This is the face of a 1U cable-routing panel for 19-inch racks. Cords pass through it from front to rear, and a plastic clip in each ear holds it to the rail.

- Rack: 482.6 ±0.4 wide, at most 43.7 high over any finish; 450 clear between rails.
- Rail holes: 232.55 either side of centre, at mid-height and 15.875 above and below. The outer ones take screws up to M6, with ±1.6 across the rack.
- Clips, at mid-height: legs 7.5 across and 8.7 high, floating 0.8 each way. Barbs 9.4 apart in height must catch behind the ear, 2.25 from its front face.
- Pass plugs of 40 x 22 in at least six separate bundles.
- Carry 50 N of cable anywhere; bow at most 2 under a 40 N push at the centre.
- At most 15 behind the rail face; at most 340 g.
- Black, kind to cord jackets, indoor use.
- 4,000 a year, at low tooling cost.

Sizes in mm.

Plugs, stiffness and the clips set the shape. A round hole for a 40 x 22 mm plug would be 45.7 mm across, taller than the panel, so I use seven rounded windows of 48 x 25.4 mm.

Flat 1.9 mm steel would bow 16 mm under the push even without windows. Flanges folded back to 12.7 mm overall bring that below 1 mm. They are 442 mm long to pass between the rails, and relief slots part them from the flat ears.

Each clip hole is 9.5 mm wide for the float but 9 mm high, so the 9.4 mm barbs catch. The coated ear is 2.06 mm thick, inside the 2.25 mm they allow. The screw holes are 9.5 x 7 mm, long across the rack.

DC01 sheet, turret-punched with standard tools and folded twice, needs no die of its own. Black powder coat brings the 43.5 mm bare height to 43.66 mm. The mass is 310 g.

The part in CadQuery (millimetres):

```python
"""Panel. The face on the XZ plane, the flanges toward +y."""

import math

import cadquery as cq

WIDTH, HEIGHT, DEPTH = 482.6, 43.5, 12.7  # over the powder coat it is 43.66 high: EIA-310, 1U
SHEET, BEND_R = 1.9, 1.9
FOLD = BEND_R + SHEET
FLANGE_L = 442  # passes the 450 between the posts
RELIEF_W, RELIEF_DEPTH = 2, 5.5
EAR_R = 3.2
WINDOWS, WINDOW_PITCH = 7, 61
WINDOW_L, WINDOW_H, WINDOW_R = 48, 25.4, 6.35
HOLES_ACROSS, HOLES_UP = 465.1, 31.75  # EIA-310, 1U
SLOT_L, SLOT_W = 9.5, 7  # for 10-32, 12-24 or M6 rack screws
SQUARE = 9.5  # EIA-310 square hole of the rail
CLIP_HOLE_H = 9  # the ear's hole is as wide, but lower, so that the barbs catch behind it and still enter the rail

windows = (
    cq.Workplane("XZ")
    .rarray(WINDOW_PITCH, 1, WINDOWS, 1)
    .rect(WINDOW_L, WINDOW_H)
    .extrude(-SHEET)
    .edges("|Y")
    .fillet(WINDOW_R)
)

panel = (
    cq.Workplane("XZ")
    .rect(WIDTH, HEIGHT)
    .extrude(-SHEET)
    .edges("|Y")
    .fillet(EAR_R)
    .rarray(1, HEIGHT - FOLD, 1, 2)  # room for the folds
    .rect(FLANGE_L, FOLD)
    .cutBlind(-SHEET)
    .rarray(FLANGE_L + RELIEF_W, HEIGHT, 2, 2)
    .slot2D(2 * RELIEF_DEPTH, RELIEF_W, 90)
    .cutBlind(-SHEET)
    .cut(windows)
    .rarray(HOLES_ACROSS, HOLES_UP, 2, 2)
    .slot2D(SLOT_L, SLOT_W)
    .cutBlind(-SHEET)
    .rarray(HOLES_ACROSS, 1, 2, 1)
    .rect(SQUARE, CLIP_HOLE_H)
    .cutBlind(-SHEET)
)

bend_z = HEIGHT / 2 - FOLD  # the bend's axis is at y = FOLD
outer, inner = FOLD * math.sqrt(0.5), BEND_R * math.sqrt(0.5)
flange = (
    cq.Workplane("YZ")
    .moveTo(0, bend_z)
    .threePointArc((FOLD - outer, bend_z + outer), (FOLD, HEIGHT / 2))
    .lineTo(DEPTH, HEIGHT / 2)
    .lineTo(DEPTH, HEIGHT / 2 - SHEET)
    .lineTo(FOLD, HEIGHT / 2 - SHEET)
    .threePointArc((FOLD - inner, bend_z + inner), (SHEET, bend_z))
    .close()
    .extrude(FLANGE_L / 2, both=True)
)

result = panel.union(flange).union(flange.mirror("XY"))
```
